Design the aft half of the robot's float housing. It fairs a foam block and joins the nose half.

Datum: the float's long axis and the joint plane; distances run aft.
- **Nose half:** an ellipse, 112 × 55 mm outside. Its 0.7 mm edge skin stops 1.5 mm forward of the joint; the rebate inside it ends 5.3 mm forward.
- **Foam:** 107.8 × 50.8 mm out to 61 mm, 101 × 48 to 71 and 79 × 37.6 to 79. Its flat underside is 21.5 mm below the axis.
- **Deck:** top face 28 mm below the axis. At 41 mm, 20 mm either side, 2.2 mm tapping screws reach 6 mm up.

The foam lifts with 1.3 N in water and weighs 1.9 N in air. The robot dives to 10,000 m; the nose half has 3 mm holes above and below. We need five a year.

At 10,000 m a closed shell would have to resist about 100 MPa, so this one floods. A 4 mm hole runs through the 7 mm nipple at the tail, and the nose half's holes let air out. With water on both sides, a 1.6 mm wall only has to hold its shape and the foam.

Five a year suits printed resin. The shell prints on its lip with the dome up, so no support marks the skin.

The lip is 5 mm long and 0.7 mm thick. It slides under the nose half's skin with 0.2 mm clearance and stops 0.3 mm short of the rebate's end.

Two 7 mm feet rise from the deck to the foam's flat, 6.5 mm in all. They take the screws and support the block. Around the foam, 0.5 mm is left for glue. The dome is 27 mm deep and clears the foam's smaller steps.

The model, in build123d:

```python
"""Tail shell.

The origin is on the float's long axis, 5 mm aft of the joint plane; y runs aft and z up.
Heights named _Z count from a level 91 mm below that axis.
"""

import math
from build123d import *

ENDS = FRONT, REAR = -1, 1
PILOT = 1.7
FLOAT_A, FLOAT_C, FLOAT_Z, FLOAT_WALL = 56, 27.5, 91, 1.6
FLOAT_Y, NOSE, TAIL, FULLNESS = (-69, 56), 30, 27, 2.3
SEAM_Y, SEAM_W, LAP, LAP_PLAY = -5, 1.5, 5, 0.2
NIPPLE_D, NIPPLE_Y, FLOOD_D = 7, 96, 4
FLOAT_FEET = [(x, y) for y in (-54, 36) for x in (-20, 20)]
FOAM_Z = 69.5
LINE_Y = -12
LINE_D = 2
DECK_T, LOWER_Z, SPACER_H = 2, 43, 16
LOWER_TOP = LOWER_Z + DECK_T
UPPER_Z = LOWER_TOP + SPACER_H
Y = Vector(0, 1, 0)
Z = Vector(0, 0, 1)
BASE = (Align.CENTER, Align.CENTER, Align.MIN)


def sin(angle):
    return math.sin(math.radians(angle))


def cos(angle):
    return math.cos(math.radians(angle))


def boss(starts, way, d, length, mode=Mode.ADD):
    """A cylinder from each start along way."""
    with Locations(*[Plane(Vector(start), z_dir=way) for start in starts]):
        Cylinder(d / 2, length, align=BASE, mode=mode)


def holes(starts, way, d, depth):
    boss(starts, way, d, depth, Mode.SUBTRACT)


def at_z(points, z):
    return [(*tuple(point)[:2], z) for point in points]


def dome(end, inset):
    """The nose or the tail of the float, made smaller all round by inset."""
    y, length = (FLOAT_Y[0], NOSE - inset) if end == FRONT else (FLOAT_Y[1], TAIL - inset)
    with BuildPart() as cap:
        for t in (0, 5, 12, 22, 33, 44, 55, 65, 74, 81, 86, 88.5):
            size = cos(t) ** (2 / FULLNESS)
            with BuildSketch(Plane.XZ.offset(-y - end * length * sin(t) ** (2 / FULLNESS))):
                Ellipse((FLOAT_A - inset) * size, (FLOAT_C - inset) * size)
        loft()
    return cap.part


def hull_ring(y, outer, inner):
    """The float's elliptical section between two depths under its skin."""
    with BuildSketch(Plane.XZ.offset(-y)) as ring:
        Ellipse(FLOAT_A - outer, FLOAT_C - outer)
        Ellipse(FLOAT_A - inner, FLOAT_C - inner, mode=Mode.SUBTRACT)
    return ring.sketch


end = REAR

foot_z, seat_z = UPPER_Z + DECK_T - FLOAT_Z, FOAM_Z - FLOAT_Z
feet = [(x, y) for x, y in FLOAT_FEET if (y - SEAM_Y) * end > 0]
dome_y, tail_y = FLOAT_Y[end == REAR], FLOAT_Y[1] + TAIL
with BuildPart() as cap:
    add(dome(end, 0))
    if end == REAR:
        with BuildSketch():
            with BuildLine():
                Polyline((NIPPLE_D / 2, NIPPLE_Y), (0, NIPPLE_Y), (0, tail_y - 7), (15, tail_y - 7))
                RadiusArc((15, tail_y - 7), (NIPPLE_D / 2, NIPPLE_Y), 40)
            make_face()
        revolve(axis=Axis.Y)
    add(dome(end, FLOAT_WALL), mode=Mode.SUBTRACT)
    if end == REAR:
        holes([(0, NIPPLE_Y, 0)], -Y, FLOOD_D, 20)  # the shell floods freely
with BuildPart() as shell:
    if end == FRONT:  # the lap: a rebate in the nose, a lip on the tail, and a groove between them
        extrude(hull_ring(dome_y, 0, FLOAT_WALL), amount=SEAM_Y - LAP - 0.3 - dome_y, dir=Y)
        extrude(hull_ring(SEAM_Y - SEAM_W, 0, (FLOAT_WALL - LAP_PLAY) / 2), amount=LAP + 0.3 - SEAM_W, dir=-Y)
        holes([(0, LINE_Y, -FLOAT_C - 1)], Z, LINE_D + 1, 2 * FLOAT_C + 2)
    else:
        extrude(hull_ring(SEAM_Y, 0, FLOAT_WALL), amount=dome_y - SEAM_Y, dir=Y)
        extrude(hull_ring(SEAM_Y, (FLOAT_WALL + LAP_PLAY) / 2, FLOAT_WALL), amount=LAP, dir=-Y)
    boss(at_z(feet, foot_z), Z, 7, seat_z - foot_z)
    holes(at_z(feet, foot_z), Z, PILOT, seat_z - foot_z)
    add(cap.part)

result = shell.part
```
